A little plunger takes the first touch when our slide reaches its end, and pushes on a rubber rod. Two per slide, 6,000 a year.

It works inside a steel cartridge. At the front is a steel ring with a 2.3 mm hole, 3.5 mm long. Behind the ring a 3.8 mm bore runs 20 mm back to a solid floor. The rubber, 2.8 mm across, stands on that floor and needs 18.5 mm of length with the plunger fully out.

The tip must stand 3.1 mm ahead of the ring at rest, and go back flush with it at the end of each stroke. The ring must keep the plunger in. Force rises from about 8 to 19 N as it moves. It touches smooth metal, runs without oil from 0 to 60 °C, and should be quiet. No PTFE or bronze.

Acetal slides on steel without oil and makes a quieter first touch than metal. It is turned from rod and parted off, which needs no mould for so simple a shape.

The stem is 2.15 mm, 0.15 mm under the ring's hole. Its length is the ring plus the travel, 3.5 + 3.1 = 6.6 mm, so the tip comes flush exactly at the end of travel. A 0.3 mm chamfer on the tip leads it into the ring. The flat left is 1.55 mm across, so 19 N presses at about 10 MPa.

The collar is 3.65 mm: too big for the ring, free in the 3.8 mm bore, and wide enough to cover the whole end of the rubber. It is 1.5 mm thick, which is what remains of the 20 mm once the rubber has its 18.5 mm.

The model, in CadQuery:

```python
"""Plunger. Its tip lies at z = 0; the collar bears on the buffer."""

import cadquery as cq

LEAD = 0.3
NOSE_L = 1
NOSE_SHANK_L = 2.5
CUSHION, PLUNGER_D, PLUNGER_COLLAR_D, PLUNGER_COLLAR_L = 3.1, 2.15, 3.65, 1.5

r, collar, stem = PLUNGER_D / 2, PLUNGER_COLLAR_D / 2, CUSHION + NOSE_L + NOSE_SHANK_L

result = (
    cq.Workplane("XY")
    .circle(r)
    .extrude(stem)
    .faces("<Z")
    .chamfer(LEAD)
    .union(cq.Workplane("XY", origin=(0, 0, stem)).circle(collar).extrude(PLUNGER_COLLAR_L))
)
```
